Buyers pull servos about by their leads, and the solder joints inside pay for it. Design the piece that holds the lead where it leaves the case. The lead is flat: three cores side by side, each 1.3 mm thick. The wall is 1.1 mm thick and has a notch 6 mm wide and 2.6 mm high, open at the bottom until a cover closes it. Behind the wall the cover is hollowed, to 0.9 mm below the notch. Take Z 0 at the wall's inner face, outward positive, on the lead's middle. Inside, the edge of a circuit board is 0.95 mm behind the wall. A pull of 10 N must not reach the joints, and the lead should not chafe on the wall's edge. Assembly threads the piece on the lead before soldering. 100,000 a year.

The closing cover can do the gripping if the piece is soft and too tall for its notch. I make it a nitrile rubber sleeve, 6 mm wide and 3 mm high. The 2.6 mm notch squeezes it by 0.4 mm, which closes its 1.34 mm high slot on the 1.3 mm lead. The slot is 4.3 mm wide, 0.4 mm more than the three cores, so the sleeve threads on easily.

A flange inside the wall, 0.8 mm thick and 0.5 mm larger all round, keeps the sleeve from following the lead outward. It leaves 0.15 mm to the board. At the other end the sleeve stands 0.3 mm out of the wall, so the lead bends over rubber. Only the sleeve's outer edge is rounded; the slot's mouth stays square, and it is the soft rubber that spares the lead there.

It is pressed in a shut mould that parts behind the flange, with a blade for the slot. Whether friction alone holds 10 N has to be tested.

The part in CadQuery (millimetres):

```python
"""Strain relief. Rubber sleeve round the lead, flanged inside the wall; Z runs out along the lead"""

import cadquery as cq

BAY_WALL = 1.1
LEAD_D = 1.3
RELIEF_SIZE, RELIEF_FLANGE, RELIEF_NOSE = (6, 3), (0.8, 0.5), 0.3

thick, rim = RELIEF_FLANGE
flange = (
    cq.Workplane("XY", origin=(0, 0, -thick))
    .rect(RELIEF_SIZE[0] + 2 * rim, RELIEF_SIZE[1] + 2 * rim)
    .extrude(thick)
    .edges("|Z")
    .fillet(rim)
)
sleeve = (
    cq.Workplane("XY")
    .rect(*RELIEF_SIZE)
    .extrude(BAY_WALL + RELIEF_NOSE)
    .edges("|Z")
    .fillet(0.3)
    .faces(">Z")
    .edges()
    .fillet(0.25)
)
slot = (
    cq.Workplane("XY")
    .slot2D(3 * LEAD_D + 0.4, LEAD_D + 0.04)
    .extrude(BAY_WALL + RELIEF_NOSE, both=True)
)
relief = flange.union(sleeve).cut(slot)

result = relief
```
